The tread of a 100 mm omni wheel is made of these: nine to a row at 40 degree steps, in two rows half a step apart, each turning freely about an axis 40.5 mm from the wheel's. It is fixed to a brass bush 6 mm across and 20 mm long, between spokes 20.5 mm apart and above a pocket floor 30.4 mm from the wheel's axis. A single roller may bear 69 N on hard, dry indoor floors, has to grip on a ramp of 20 degrees, and must hand the load to the other row without a bump; 36,000 are needed a year.

Grip on hard dry floors calls for rubber, and 36,000 a year justify a mould with many cavities. I use natural rubber cured directly onto the bush, so that nothing needs pressing on afterwards.

The crown follows the wheel's 50 mm radius, which makes the roller 19 mm across in the middle and about 17 mm at its ends. As the middle is the widest place, the mould parts there and both halves draw off cleanly. The roller clears the pocket floor by 0.6 mm.

The rubber is 19 mm long, so the bush stands out by half a millimetre at each end and brass, not rubber, meets the spokes. The edges are rounded by 1 mm. The true crown then spans 2 × asin(8.5 / 49) = 20°, half of the 40° step, and the other row takes over just where it ends.

CAD program (CadQuery, mm):

```python
"""Roller. The crown follows the wheel's circle."""

from math import sqrt
import cadquery as cq

WHEEL_D = 100
ROLLER_D = 19
ROLLER_L = 19
ROLLER_EDGE_R = 1
BUSH_D = 6
ROLLER_R = (WHEEL_D - ROLLER_D) / 2

end = sqrt((WHEEL_D / 2) ** 2 - (ROLLER_L / 2) ** 2) - ROLLER_R
section = (
    cq.Sketch()
    .arc((end, -ROLLER_L / 2), (ROLLER_D / 2, 0), (end, ROLLER_L / 2))
    .segment((BUSH_D / 2, ROLLER_L / 2))
    .segment((BUSH_D / 2, -ROLLER_L / 2))
    .close()
    .assemble()
    .vertices(">X")
    .fillet(ROLLER_EDGE_R)
    .reset()
)
roller = cq.Workplane("XZ").placeSketch(section).revolve(360, (0, 0, 0), (0, 1, 0))

result = roller
```
